A truck's exchangeable battery stands in a frame that is craned on and off a flat steel deck. Design its bottom; 30 a year. From the centre, six 100 mm square posts stand at 0 and ±1,800 along it and ±700 across, and the crane lifts by them.

Four packs of 1,280 kg are screwed on from above with M12, at ±320 and ±625 round centres at ±600 and ±1,370. A connector of 260 × 300 passes down through the middle, held by M10 screws 205 to each side across. Two deck screw heads stand up at ±180 along. Tapered 60 mm deck pins at (985, −690) and (−985, 690) locate it, and a clamp at each end presses on it with 60 kN, 1,830 to 1,863 out. Rain gets in.

It has to lie flat on the deck, so anything that hangs below is out. I use one 15 mm S355 plate, 3,730 × 1,530, cut to outline. It stands 15 beyond the posts all round, which gives room for their welds and, at the ends, for the clamps' toes.

Nobody can reach a nut from underneath, so the pack and connector holes are tapped right through. At 15 mm an M12 screw gets more than one diameter of thread.

The pin holes are 61, half a millimetre free all round, and the pins' taper guides the cage in. The connector's opening is 280 × 320, with 10 to spare on each side. Two 40 mm holes clear the deck's screw heads.

On the crane, two packs hang between posts 1.8 m apart. As a simple strip of full width the plate sees about 110 MPa and could sag over 20 mm, and more along its edges, where the packs' feet are. The bolted packs should stiffen it, and the first lift has to show that.

CAD program (OpenSCAD, mm):

```openscad
// Cage base.

$fn = 96;

CAGE_L = 3700;
CAGE_W = 1500;
CAGE_BASE = 15;
PACK_XS = [-1370, -600, 600, 1370];
PACK_FEET = 1250;
PACK_ACROSS = 640;
COUPLER_W = 300;
COUPLER_L = 340;
COUPLER_FEET = 360;
PLUG_FEET = 410;
CAGE_PINS = [for (s = [-1, 1]) [s * 985, -s * 690]];
CAGE_PIN_D = 60;

function feet(places, spread, across = 0) = [
    for (p = places, dx = across == 0 ? [0] : [-across / 2, across / 2], s = [-1, 1])
        [p.x + dx, p.y + s * spread / 2]
];

COUPLER_SCREWS = [for (s = [-1, 1]) [s * COUPLER_FEET / 2, 0]];
PACK_SCREWS = feet([for (x = PACK_XS) [x, 0]], PACK_FEET, PACK_ACROSS);
PLUG_SCREWS = feet([[0, 0]], PLUG_FEET);

module rounded_rectangle(l, w, r) {
    offset(r = r)
        square([l - 2 * r, w - 2 * r], center = true);
}

module holes(points, d) {
    for (p = points)
        translate(p)
            circle(d = d);
}

linear_extrude(height = CAGE_BASE)
    difference() {
        rounded_rectangle(CAGE_L + 30, CAGE_W + 30, 15);
        rounded_rectangle(COUPLER_W - 20, COUPLER_L - 20, 20);
        holes(COUPLER_SCREWS, 40);
        holes(CAGE_PINS, CAGE_PIN_D + 1);
        holes(PACK_SCREWS, 12);
        holes(PLUG_SCREWS, 10);
    }
```
